Four quadcopter arms need a lower clamp plate, which is also the seat for a soft battery pack. Take the frame centre as datum, x forward.

The arms are flat, 10 mm wide, and lie on lines at ±43.8° to the x axis. Eight M3 countersunk screws (head 6.72 mm, 90°) come up through this plate at (±3.5, ±4) and (±17.3, ±16.6), each tightened to 670 N at most. In flight the inner end of each arm presses down with 10.6 N, 5.3 mm from the centre.

A 1.3 mm hexagon key must pass at (±10, ±10). A 12 mm strap comes up past both sides at x = 0. Leave key access to two screw heads, 5.7 mm across, at (32.6, ±13.6).

Nothing may stand out of the battery face. The craft is weighed to the gram. The shop routes flat sheet and has no carbon fibre; quantity is 1,000 a year.

The battery face decides the thickness. An M3 countersink over a 3.4 mm hole is 1.66 mm deep. In 2.5 mm sheet that leaves 0.84 mm beneath it; 2 mm sheet would leave only 0.34 mm. So the plate is 2.5 mm phenolic laminate. The loose 3.4 mm holes let the conical heads centre the plate.

In outline it is a webbed cross, about 45 by 43 mm. A 5 mm radius round each outer screw matches the arm's width and leaves 1.3 mm of flat between the countersink and the edge chamfer. Webs join the arms in front and behind, which makes the plate 36 mm long on the centre line. The sides are notched for the strap, and the front screw heads stay uncovered.

Four 2.2 mm holes pass the key, with a small lead-in to find them by.

All the detail is on the outer face, so drilling, countersinking, routing and the 0.3 mm edge chamfer take one set-up.

The model, in build123d:

```python
"""Under plate. Built with its outer face up, as it is cut. Every head lies flush in that face."""

import math
from build123d import *

UNDER_T = 2.5  # takes the countersunk heads
PLATE_CHAMFER = 0.3
LEAD_IN = 0.3  # at the mouths of the key holes
ARM_ANGLE = 43.8  # from the long axis
ARM_W = 10
OUTER_SCREW_R = 24
INNER_SCREW = (3.5, 4)
STACK_PITCH = 20  # 20 x 20 M2 flight stack
M2_CLEAR = 2.2
SUNK_CLEAR = 3.4  # under a countersunk M3 head, which centres itself
STRAP_NOTCH_R = 6  # the battery strap comes up through these notches, one at each side
UNDER_WEB, UNDER_WEB_R = 18, 6
M3_SUNK_D = 6.72


def turned(points, angle, origin=(0, 0)):
    """Points or corners, turned by angle and set at origin."""
    c, s = math.cos(math.radians(angle)), math.sin(math.radians(angle))
    return [(origin[0] + x * c - y * s, origin[1] + x * s + y * c, *rest) for x, y, *rest in points]


def both_sides(point):
    return [point, (point[0], -point[1])]


def four_corners(point):
    return both_sides(point) + both_sides((-point[0], point[1]))


def mirrored(corners):
    """The corners on the right side, running on from those on the left."""
    return [(x, -y, r) for x, y, r in reversed(corners) if y != 0]


def boss(before, centre, radius, after):
    """Two corners that wrap an outline anticlockwise round centre, on its way from the corner before to the one after."""
    bearings = []
    for (x, y, _), side in ((before, 1), (after, -1)):
        dx, dy = x - centre[0], y - centre[1]
        bearings.append(math.degrees(math.atan2(dy, dx) + side * math.acos(radius / math.hypot(dx, dy))))
    quarter = (bearings[1] - bearings[0]) % 360 / 4
    reach = radius / math.cos(math.radians(quarter))
    return [turned([(reach, 0, radius)], bearings[0] + k * quarter, centre)[0] for k in (1, 3)]


def outline(corners):
    """A sketch of straight edges through corners (x, y, radius), each rounded by its radius."""
    points, arcs = [Vector(x, y) for x, y, _ in corners], []
    for before, here, after, (*_, radius) in zip(points[-1:] + points, points, points[1:] + points[:1], corners):
        back, on = (before - here).normalized(), (after - here).normalized()
        half = math.acos(back.dot(on)) / 2
        leg, crown = radius / math.tan(half), radius / math.sin(half) - radius
        arcs.append((here + back * leg, here + (back + on).normalized() * crown, here + on * leg))
    with BuildSketch() as sketch:
        with BuildLine():
            for arc, following in zip(arcs, arcs[1:] + arcs[:1]):
                ThreePointArc(*arc)
                if (following[0] - arc[2]).length > 1e-6:
                    Line(arc[2], following[0])
        make_face()
    return sketch.sketch


OUTER_SCREW = turned([(OUTER_SCREW_R, 0)], ARM_ANGLE)[0]
REAR_POST = (-OUTER_SCREW[0], OUTER_SCREW[1])
STACK_SCREW = (STACK_PITCH / 2, STACK_PITCH / 2)
NUT_PLACES = both_sides(OUTER_SCREW) + four_corners(INNER_SCREW)
STACK_PLACES = four_corners(STACK_SCREW)
CLAMP_PLACES = NUT_PLACES + both_sides(REAR_POST)


def arm_edge(x, offset):
    """The point at x on a line that runs offset to the left of the front left arm's centre line."""
    a = math.radians(ARM_ANGLE)
    return x, x * math.tan(a) + offset / math.cos(a)


def rearward(corners):
    """The corners behind the middle, running on from those in front."""
    return [(-x, y, r) for x, y, r in reversed(corners)]


def under_outline():
    web, strap_notch = (*arm_edge(UNDER_WEB, -ARM_W / 2), UNDER_WEB_R), (*arm_edge(0, ARM_W / 2), STRAP_NOTCH_R)
    front = [web, *boss(web, OUTER_SCREW, ARM_W / 2, strap_notch)]
    left = [*front, strap_notch, *rearward(front)]
    return outline(left + mirrored(left))


with BuildPart() as plate:
    extrude(under_outline(), UNDER_T, dir=(0, 0, 1))
    chamfer(plate.faces().sort_by(Axis.Z)[-1].edges(), PLATE_CHAMFER)
    with Locations((0, 0, UNDER_T)):
        with Locations(*CLAMP_PLACES):
            CounterSinkHole(SUNK_CLEAR / 2, M3_SUNK_D / 2, counter_sink_angle=90)
        with Locations(*STACK_PLACES):
            CounterSinkHole(M2_CLEAR / 2, M2_CLEAR / 2 + LEAD_IN, counter_sink_angle=90)

result = plate.part
```
